At each end of a small robot car, a frame with a distance sensor doubles as the bumper. You are designing what joins that frame to the deck; one design serves both ends, 600 a year.

Origin: top edge of the deck's end, x outward, z up. The deck is 3 mm thick, with 3.4 mm holes at x -10, y ±17, for M3 screws with 7.5 mm nut collars below. At the front, a servo ear lies on the deck within y ±9.2, inward from x -9; its nuts below reach y ±8.8.

The frame's foot is 46 mm wide, runs from x 5 to 28.5, and rests at z -22.5. One M4 screw at x 11 holds it from below. Four sensor wires must pass inward under the deck.

Worst case: the car hits a wall with 0.25 J, taken by the foot's outer end.

The blow lands about 20 mm below the deck, so it tries to fold the bracket under the car. I hang a 2.4 mm wall from a flange on the deck and prop it with two gussets against the deck's underside. Each gusset is 13 mm long and 16 tall. At y ±11.4 they pass between the servo's nuts and the bracket's own.

It is printed in PETG on its side, so the layers run round the corners instead of splitting there. Between flange and gussets is a 3.25 mm slot, which slides onto the deck endwise.

Below, a tray with a 2.5 mm floor and 2 mm side walls takes the foot with 0.3 mm to spare on each side, so one screw is enough to keep it straight. The flange is forked by a 22 mm gap round the servo's ear. The wires pass through a 20 x 8 mm window low in the wall, where a blow bends it least.

The model, in build123d:

```python
"""End bracket. Origin on the top edge of the plate's end; x points away from the car."""

from build123d import *

LEFT, RIGHT = SIDES = (-1, 1)
M3_HOLE = 3.4
PLATE_T = 3
BRACKET_W, BRACKET_WALL, BRACKET_FLANGE_L, BRACKET_FLANGE_T = 50.6, 2.4, 17, 3
BRACKET_SCREW, BRACKET_GAP_W = (-10, 17), 22
WINDOW, WINDOW_DROP = (20, 8), 13  # low in the wall, where a knock on the bumper bends it least
GUSSET_L, GUSSET_H, GUSSET_Y, GUSSET_PLAY = 13, 19, 11.4, 0.25  # under the plate
TRAY_L, TRAY_DROP, TRAY_H, TRAY_FLOOR, TRAY_WALL = 22.5, 25, 11, 2.5, 2
THUMB_X = 11
THUMB_HOLE = 4.5

with BuildPart() as bracket:
    with BuildSketch(Plane.XZ):
        Polygon((-BRACKET_FLANGE_L, 0), (0.2, 0), (0.2, -TRAY_DROP), (TRAY_L, -TRAY_DROP), (TRAY_L, TRAY_H - TRAY_DROP), (0.2 + BRACKET_WALL, TRAY_H - TRAY_DROP),
                (0.2 + BRACKET_WALL, BRACKET_FLANGE_T), (-BRACKET_FLANGE_L, BRACKET_FLANGE_T), align=None)
    extrude(amount=BRACKET_W / 2, both=True)
    with Locations((0.2 + BRACKET_WALL, 0, TRAY_FLOOR - TRAY_DROP)):
        Box(TRAY_L, BRACKET_W - 2 * TRAY_WALL, TRAY_H, align=(Align.MIN, Align.CENTER, Align.MIN), mode=Mode.SUBTRACT)
    with BuildSketch(*[Plane.XZ.offset(s * GUSSET_Y) for s in SIDES]):  # gussets prop the wall on the plate's underside
        under = -PLATE_T - GUSSET_PLAY
        Polygon((0.2, under), (1 - GUSSET_L, under), (-GUSSET_L, under - 0.6), (-GUSSET_L, under - 3), (0.2, under - GUSSET_H), align=None)
    extrude(amount=BRACKET_WALL / 2, both=True)
    with BuildSketch():  # the flange is forked round the servo's ear
        with Locations((-4 - BRACKET_FLANGE_L / 2, 0)):
            RectangleRounded(BRACKET_FLANGE_L, BRACKET_GAP_W, 1.5)
    extrude(amount=BRACKET_FLANGE_T, mode=Mode.SUBTRACT)
    with BuildSketch(Plane.YZ):  # cable window
        with Locations((0, -WINDOW_DROP)):
            RectangleRounded(*WINDOW, 3)
    extrude(amount=2 * BRACKET_WALL, mode=Mode.SUBTRACT)
    with Locations(*[(BRACKET_SCREW[0], s * BRACKET_SCREW[1]) for s in SIDES]):
        Hole(M3_HOLE / 2)
    with Locations((THUMB_X, 0)):
        Hole(THUMB_HOLE / 2)

result = bracket.part
```
